- Turns two chain sprockets together, so that the pushers on both chains stay abreast and a baking tray moves square.
- Positions along the axis, from the left sprocket's tooth plane: right sprocket 382 mm, belt pulley 434 mm, bearings 54 and 328 mm, a clamp-on signal collar 179 mm.
- All bores are 20 mm. Sprockets and pulley have keyways for 6 x 6 mm keys. Each sprocket's keyway is centred on a tooth gap.
- Hubs: left sprocket from 0 to 24, right sprocket from 382 back to 358, pulley from 434 back to 412.
- Bearings are insert units held by set screws.
- Loads: 6 N m at most; allow 400 N of belt pull on the pulley. Speed: about 36 rpm.
- Egg can drip on it.
- 60 a year.

Everything slides on with a 20 mm bore, so the shaft is one plain diameter. I take ground 20 mm bar in stainless 304, which already fits the bearings. The lathe only faces it to 458 mm and chamfers the ends by 1 mm. Each end stands 12 mm beyond the outer wheel's plane.

Three keyways, 22 mm long, 6 mm wide and 3.5 mm deep, are milled in one line. This matters most for the sprockets. Their hubs face each other, so one of the two identical wheels is turned round. With each keyway centred on a tooth gap, keys in line still set the teeth abreast. With keyways cut elsewhere the teeth could stand up to half a pitch, 6 mm, apart, so the order for the sprockets must state the gap. Each keyway is centred 11 mm in from its wheel's plane, under the hub.

The belt overhangs the right bearing by 106 mm. 400 N x 106 mm is 42 N m, or 54 MPa on the full section, which 304 carries. At 6 N m a key sees 600 N, which is 15 MPa on the 16 x 2.5 mm that bears in the hub.

The model, in build123d:

```python
"""Drive shaft, along x from its left end; the left sprocket's tooth plane is at x = 12."""

from build123d import *

LEAD = 0.5  # lead-in chamfer
LANE_X = -128
CHAIN_GAUGE = 382
CHAIN_X = (LANE_X - CHAIN_GAUGE / 2, LANE_X + CHAIN_GAUGE / 2)
SHAFT_D = 20
SHAFT_END = 12
KEY, KEY_L, KEY_DEPTH, KEY_IN = 6, 22, 3.5, 11  # DIN 6885 A 6 x 6
FEED_BELT_X = 115
SHAFT_X0 = CHAIN_X[0] - SHAFT_END
DRIVE_SHAFT_L = FEED_BELT_X + SHAFT_END - SHAFT_X0
SPROCKET_KEYS = (SHAFT_END + KEY_IN, SHAFT_END + CHAIN_GAUGE - KEY_IN)
PULLEY_KEY = FEED_BELT_X - KEY_IN - SHAFT_X0


def grid(xs, ys):
    return [(x, y) for x in xs for y in ys]


length = DRIVE_SHAFT_L
keys = (*SPROCKET_KEYS, PULLEY_KEY)

with BuildPart() as shaft:
    with BuildSketch(Plane.YZ):
        Circle(SHAFT_D / 2)
    extrude(amount=length)
    chamfer(shaft.edges().filter_by(GeomType.CIRCLE), 2 * LEAD)
    with BuildSketch(Plane.XY.offset(SHAFT_D / 2)):
        with Locations(*grid(keys, [0])):
            SlotOverall(KEY_L, KEY)
    extrude(amount=-KEY_DEPTH, mode=Mode.SUBTRACT)

result = shaft.part
```
